A rack panel is bonded to its rack by a wire with an M4 ring lug. This part clamps the lug on the panel and is tightened by hand.

Requirements, measured from the panel's surface along the stud:

- The stud is M4 x 0.7 and stands 8.5 mm proud. A spring washer, 0.5 mm thick when flat, and the lug, about 1 mm thick, lie under the part.
- Cables 8 mm thick lie on the same surface, the nearest with its centre 15 mm from the stud's axis. Fingers must grip the part above them.
- About 0.5 N·m of finger torque has to hold the lug.
- Contact stays good indoors for the panel's life, without rust.
- Quantity: 20,000 a year.

A tall round nut meets this. It is 21 mm high, so 14.5 mm stands above the cables for the fingers. The grip is 9 mm in diameter, with a rolled knurl that is not drawn.

At the foot a collar of 11 x 2 mm spreads the pressure on washer and lug. Finger torque of 0.5 N·m gives roughly 500 / (0.2 × 4) = 625 N of clamping.

The thread is 9 mm deep. With washer and lug in place the stud enters 7 mm, so it never bottoms. Above the thread the bore opens to 4.5 mm and runs out through the top, which lets the tap pass clear of its last thread. The collar's upper edge and the outer edge at the top are chamfered 0.5 mm.

Free-cutting brass C360 suits a part turned from bar, and it conducts well. Nickel plating keeps the contact face clean.

CAD program (CadQuery, mm):

```python
"""Earth post. z = 0 is its foot, which lies on washer and lug, 1.5 mm above the panel's surface."""

import cadquery as cq

POST_D, POST_H, POST_COLLAR, POST_BORE, POST_CUP, POST_CHAMFER = 9, 21, (11, 2), 4.5, 7, 0.5
POST_THREAD = 9

r, c, (collar_d, collar_h) = POST_D / 2, POST_CHAMFER, POST_COLLAR
cup = (POST_CUP - POST_BORE) / 2
post = (
    cq.Workplane("XZ")
    .polyline([
        (2, 0.2), (2.2, 0), (collar_d / 2, 0), (collar_d / 2, collar_h - c),
        (collar_d / 2 - c, collar_h), (r, collar_h), (r, POST_H - c), (r - c, POST_H),
        (POST_CUP / 2, POST_H), (POST_BORE / 2, POST_H - cup),
        (POST_BORE / 2, POST_THREAD), (2, POST_THREAD - 0.15),  # tapped M4; its knurl isn't drawn
    ])
    .close()
    .revolve(360, (0, 0, 0), (0, 1, 0))
)

result = post
```
